We need a removable spray tank for a six-rotor drone, 200 a year. It holds 16 litres of pesticide or liquid fertiliser, plus some air, at -10 to 70 °C, and is shaken at up to 2 g.

Heights are from the plane of the arms, positions from the machine's centre, nose toward -y. The tank is lowered through two deck plates with openings of 190 x 330 mm, corner radius 60, between heights -26.5 and 26.5. Two rails carry it: each is 106 mm long, centred at y = 0, lies between heights 55.6 and 69, and reaches in to x = ±92.6 from an upright whose inner face is at x = ±108. Below the deck a sleeve surrounds it, which narrows to 180 x 294 mm at height -138.5. The filler takes a DIN 71 cap, thread 71 x 6 mm; the outlet fitting has a 32 x 4 mm thread and must sit at the lowest point, at y = -36, no lower than -285. People carry the tank by hand. Large tools must be cheap.

HDPE resists farm chemicals, and rotomoulding makes a closed vessel of this size from a cheap mould. The wall is 3 mm.

The lower body is at most 180 x 320 mm, which leaves 5 mm in the plates' openings. That alone would have to be deep for 16 litres, so above a shoulder at height 36 the tank widens to 210 x 433 mm. Nose and tail slope in toward the bottom, and lead the last liquid to a small floor round the drain neck.

Each side has a groove 113 mm long and 14 mm high, cut in to x = ±92. Its roof, at height 69, rests on the rail, and the extra length lets the rail in easily. A hollow arched handle joins the crown, with the filler neck behind it. Grooves and handle both draw sideways, so a mould in two halves releases them. The threads are moulded on, and both necks are opened afterwards to 55 and 20 mm.

CAD program (build123d, mm):

```python
"""Tank."""

import math
from functools import cache
from build123d import *

UP = (Align.CENTER, Align.CENTER, Align.MIN)
DOWN = (Align.CENTER, Align.CENTER, Align.MAX)
SIDES = (1, -1)
TANK_WALL = 3
TANK_ROWS = [(-262, 84, -86, 40, 44), (-150, 87, -136, 126, 50), (-40, 89, -156, 156, 55), (50, 90, -160, 160, 55)]  # z, half width, nose, tail, corner
TANK_FOOT_R, TANK_SHOULDER, TANK_BLENDS = 20, 36, (2, 4, 2, 2)  # blends under the shoulder, at the handle, the neck and the drain
TANK_HALF, TANK_WAIST, TANK_NOSE, TANK_TAIL = 105, -15, -233, 200
TANK_SIDE_R, TANK_END_R, TANK_CORNER, TANK_EDGE_R = 1400, 600, 32, 13
TANK_CROWN, TANK_CROWN_Y, TANK_DOME = 129, -20, 1600
NECK_Y, NECK_D, NECK_TOP = 143, 71, 163  # DIN 71 canister neck, 71 x 6
HANDLE = [(-184, 94), (-48, 201), (26, 201), (92, 76)]  # middle line (y, z)
HANDLE_PLAN, HANDLE_DEEP, HANDLE_BEND, HANDLE_FOOT = [(29, -200), (14, -10), (12, 120)], 22, 45, 108
DRAIN_Y, DRAIN_D, DRAIN_END, NECK_MOUTH, DRAIN_MOUTH = -36, 32, -280, 55, 20
NECK_PITCH, DRAIN_PITCH, NECK_THREAD_Z, DRAIN_THREAD_Z = 6, 4, NECK_TOP - 17, DRAIN_END + 2
THREAD_H = 0.37
THREAD_PLAY = 0.05
THREAD_TURNS = 2
FLANK = math.tan(math.radians(30))
NECK_ROOT = NECK_D - 2 * THREAD_H * NECK_PITCH
DRAIN_ROOT = DRAIN_D - 2 * THREAD_H * DRAIN_PITCH
GROOVE_X, GROOVE_Z, GROOVE_H, GROOVE_L = 92, 62, 14, 113  # seats of the rails


def hole(at, way, d, depth, point=False):
    """A solid cylinder from at, along way, here for the necks; with point, it ends in a 140 degree cone."""
    with BuildPart(Plane(at, z_dir=way)) as tool:
        Cylinder(d / 2, depth, align=UP)
        if point:
            with Locations((0, 0, depth)):
                Cone(d / 2, 0, d / 2 * math.tan(math.radians(20)), align=UP)
    return tool.part


def tank_outline(gap):
    """The barrel-sided plan of the tank's top, grown by gap."""
    wide, nose, tail = TANK_HALF + gap, TANK_NOSE - gap, TANK_TAIL + gap
    with BuildSketch() as plan:
        with Locations((wide - TANK_SIDE_R - gap, TANK_WAIST)):
            Circle(TANK_SIDE_R + gap)
        with Locations((TANK_SIDE_R + gap - wide, TANK_WAIST)):
            Circle(TANK_SIDE_R + gap, mode=Mode.INTERSECT)
        with Locations((0, nose + TANK_END_R + gap)):
            Circle(TANK_END_R + gap, mode=Mode.INTERSECT)
        with Locations((0, tail - TANK_END_R - gap)):
            Circle(TANK_END_R + gap, mode=Mode.INTERSECT)
        fillet([v for v in plan.vertices() if abs(v.Y) > 150 and abs(v.X) > 50], TANK_CORNER + gap)
    return plan.sketch


def thread_ridge(root, crest, pitch, start):
    """Right-hand turns of a moulded thread, which begin and end on the +y side."""
    foot, shoulder = root + math.copysign(0.6, root - crest), crest + math.copysign(0.08, root - crest)
    with BuildPart() as turn:
        with BuildLine():
            Helix(pitch, pitch, root, center=(0, 0, start))
        with BuildSketch(Plane.XZ):
            corners = [(r, start + s * (pitch / 8 + abs(r - crest) * FLANK)) for r, s in ((foot, -1), (shoulder, -1), (crest, 0), (shoulder, 1), (foot, 1))]
            Polygon(*corners[::1 if crest > root else -1], align=None)
        sweep(is_frenet=True)
    return [Pos(0, 0, k * pitch) * Rot(0, 0, 90) * turn.part for k in range(THREAD_TURNS)]


def neck_thread(d, pitch, start):
    return thread_ridge(d / 2 - THREAD_H * pitch, d / 2 - THREAD_PLAY * pitch, pitch, start)


def handle_body(inset):
    """An arch over the tank, wider at its front foot."""
    with BuildPart() as handle:
        with BuildSketch(Plane.YZ):
            with BuildLine():
                FilletPolyline(*HANDLE, radius=HANDLE_BEND)
                offset(amount=HANDLE_DEEP / 2 - inset, side=Side.BOTH)
            make_face()
        extrude(amount=40, both=True)
        with BuildSketch(Plane.XY.offset(60)):
            with BuildLine():
                right, left = (ThreePointArc(*[(s * (w - inset), y) for w, y in HANDLE_PLAN[::s]]) for s in SIDES)
                Line(right @ 1, left @ 0)
                Line(left @ 1, right @ 0)
            make_face()
        extrude(amount=200, mode=Mode.INTERSECT)
        with Locations((0, 0, HANDLE_FOOT)):
            Box(100, 500, 100, align=DOWN, mode=Mode.SUBTRACT)
        fillet([e for e in handle.edges() if abs(e.center().X) > 5 and e.center().Z > HANDLE_FOOT + 1], 7 - inset)
    return handle.part


@cache
def tank_body(inset):
    with BuildPart() as lower:
        for k, (z, wide, nose, tail, corner) in enumerate(TANK_ROWS):
            below, above = TANK_ROWS[max(k - 1, 0)], TANK_ROWS[min(k + 1, len(TANK_ROWS) - 1)]
            front, back = (inset * math.hypot(1, (above[i] - below[i]) / (above[0] - below[0])) for i in (2, 3))
            with BuildSketch(Plane.XY.offset(z)):
                with Locations((0, (nose + front + tail - back) / 2)):
                    RectangleRounded(2 * (wide - inset), tail - back - nose - front, corner - inset)
        loft()
        if inset:
            split(bisect_by=Plane.XY.offset(TANK_ROWS[0][0] + inset))
        fillet(lower.edges().group_by(Axis.Z)[0], TANK_FOOT_R - inset)
    with BuildPart() as tank:
        with BuildSketch(Plane.XY.offset(TANK_SHOULDER + inset)):
            add(tank_outline(-inset))
        extrude(amount=120)
        with Locations((0, TANK_CROWN_Y, TANK_CROWN - TANK_DOME)):
            Sphere(TANK_DOME - inset, rotation=(0, 90, 0), mode=Mode.INTERSECT)
        fillet(tank.faces().filter_by(GeomType.SPHERE).edges(), TANK_EDGE_R - inset)
        fillet(tank.faces().sort_by(Axis.Z)[0].edges(), 6 - inset)
        neck = hole((0, NECK_Y, NECK_TOP - inset), (0, 0, -1), NECK_ROOT - 2 * inset, 70)
        drain = hole((0, DRAIN_Y, DRAIN_END + inset), (0, 0, 1), DRAIN_ROOT - 2 * inset, 30)
        for part, blend in zip((lower.part, handle_body(inset), neck, drain), TANK_BLENDS):
            add(part)
            fillet(tank.edges(Select.NEW), blend + inset)
        with BuildPart(mode=Mode.PRIVATE) as groove:
            with BuildSketch(Plane.YZ.offset(GROOVE_X - inset)):
                with Locations((0, GROOVE_Z)):
                    RectangleRounded(GROOVE_L + 2 * inset, GROOVE_H + 2 * inset, 3 + inset)
            extrude(amount=30)
            fillet(groove.faces().sort_by(Axis.X)[0].edges(), 0.5 + inset)
        add([groove.part, Rot(0, 0, 180) * groove.part], mode=Mode.SUBTRACT)
        for y, *sizes in [] if inset else [(NECK_Y, NECK_D, NECK_PITCH, NECK_THREAD_Z), (DRAIN_Y, DRAIN_D, DRAIN_PITCH, DRAIN_THREAD_Z)]:
            with Locations((0, y)):
                add(neck_thread(*sizes))
    return tank.part


with BuildPart() as tank:
    add(tank_body(0))
    add(tank_body(TANK_WALL), mode=Mode.SUBTRACT)
    with Locations((0, NECK_Y, NECK_TOP)):
        Cylinder(NECK_MOUTH / 2, 4 * TANK_WALL, mode=Mode.SUBTRACT)
    with Locations((0, DRAIN_Y, DRAIN_END)):
        Cylinder(DRAIN_MOUTH / 2, 4 * TANK_WALL, mode=Mode.SUBTRACT)

result = tank.part
```
